A fan draws air out of a robot's dust drawer at up to 900 Pa, and this seal keeps air from leaking in between the drawer's rim and the fixed plate above it. The gap is 2.2 mm. The rim's flat starts outside an opening of 226 × 160 mm and is 242 mm wide. Seen from the opening's centre, it reaches 103 mm forward and 90 mm rearward.

A catch needs the rim free from 92 mm forward onward. The drawer is pushed in and pulled out by hand every day, with the plate's painted underside sliding over the seal. Dust is always present. 300 pieces a year.

A closed frame cut in one piece has no joints to leak, and laser cutting it from foam sheet needs no tool. Soft polyurethane foam with a sliding skin lets the drawer move under the plate without dragging. It must be a closed-cell sealing grade: the common soft kind is open-celled, and the fan would draw air straight through the frame's cut sides, which have no skin.

The foam is 3 mm thick in a gap of 2.2, so it is squeezed by 0.8 mm, about a quarter. That takes up an uneven rim while the drawer still pushes in by hand.

The frame is 240 × 175 mm outside, with 22 mm corners, and 6 mm wide. Its inner edge lies 1 mm outside the opening at the sides and 1.5 at front and back, so it rests on the flat and not on the rounded edge. Its front edge is 87.5 mm from the centre and leaves the catch free. It is glued to the drawer, so it comes out with it and can be wiped.

CAD program (OpenSCAD, mm):

```openscad
// Drawer seal.

$fn = 96;

DRAWER_SEAL = [240, 175, 22];
DRAWER_SEAL_W = 6;
FOAM_T = 3;
eps = 0.01;

// A rounded rectangle (width, height, corner), extruded.
module pad(size, z0, z1) {
    translate([0, 0, z0])
        linear_extrude(z1 - z0)
            offset(r = size[2])
                square([size[0] - 2 * size[2], size[1] - 2 * size[2]], center = true);
}

function grown(size, by) = [size[0] + 2 * by, size[1] + 2 * by, size[2] + by];

difference() {
    pad(DRAWER_SEAL, 0, FOAM_T);
    pad(grown(DRAWER_SEAL, -DRAWER_SEAL_W), -eps, FOAM_T + eps);
}
```
